Both drive wheels of our robot sit on a sprung frame with two trailing arms. Each arm pivots between a pair of ears under the steel chassis plate. Design the ear: four a robot, 480 a year.

The pivot is a 10 mm pin, 67.2 mm below the plate's underside. An arm measures 52.8 mm across its bush flanges and swings 2.7° up and down. It reaches 16 mm ahead of the pin and runs aft. The ears of a pair stand 54.2 mm apart inside.

When the robot is shoved sideways on a dry floor, an arm pushes one ear with 400 N along the pin. Braking and slewing put up to 600 N fore and aft on each pair. Water and detergent splash up here all day.

The sideways push governs. 400 N at 67 mm is 27 Nm, and it bends the ear about its thin direction at the chassis. A flat plate of 4.76 mm mild steel with a foot 56 mm long has a section of 56 × 4.76² / 6 = 211 mm³ there, so it sees about 127 MPa against a yield of 235. The same plate takes the 300 N fore and aft on its edge with under 10 MPa.

Because the moment falls to nothing at the pin, the ear tapers from 56 mm at the foot to 28 at its rounded lower end. The foot reaches further aft than forward of the pin.

It's laser-cut and welded to the chassis, which spares bolts in the splash zone, and it is coated with the chassis. The 10.2 mm hole is drilled in line with its partner after welding, since heat would pull two finished holes apart.

The model, in CadQuery:

```python
"""Axle lug. Flat, with the pivot at the origin and y up."""

import cadquery as cq

PLATE = 4.76
CHASSIS_TOP = 227
CHASSIS_Z = CHASSIS_TOP - PLATE
TRAIL_Z = 155
TRAIL_LUG_W = 56
PIN_HOLE = 10.2

top = CHASSIS_Z - TRAIL_Z
lug = (
    cq.Workplane("XY")
    .polyline([(-14, -14), (14, -14), (TRAIL_LUG_W - 18, top), (-18, top)])
    .close()
    .extrude(PLATE)
    .edges("|Z")
    .edges("<Y")
    .fillet(12)
    .faces(">Z")
    .workplane(origin=(0, 0, 0))
    .hole(PIN_HOLE)
)

result = lug
```
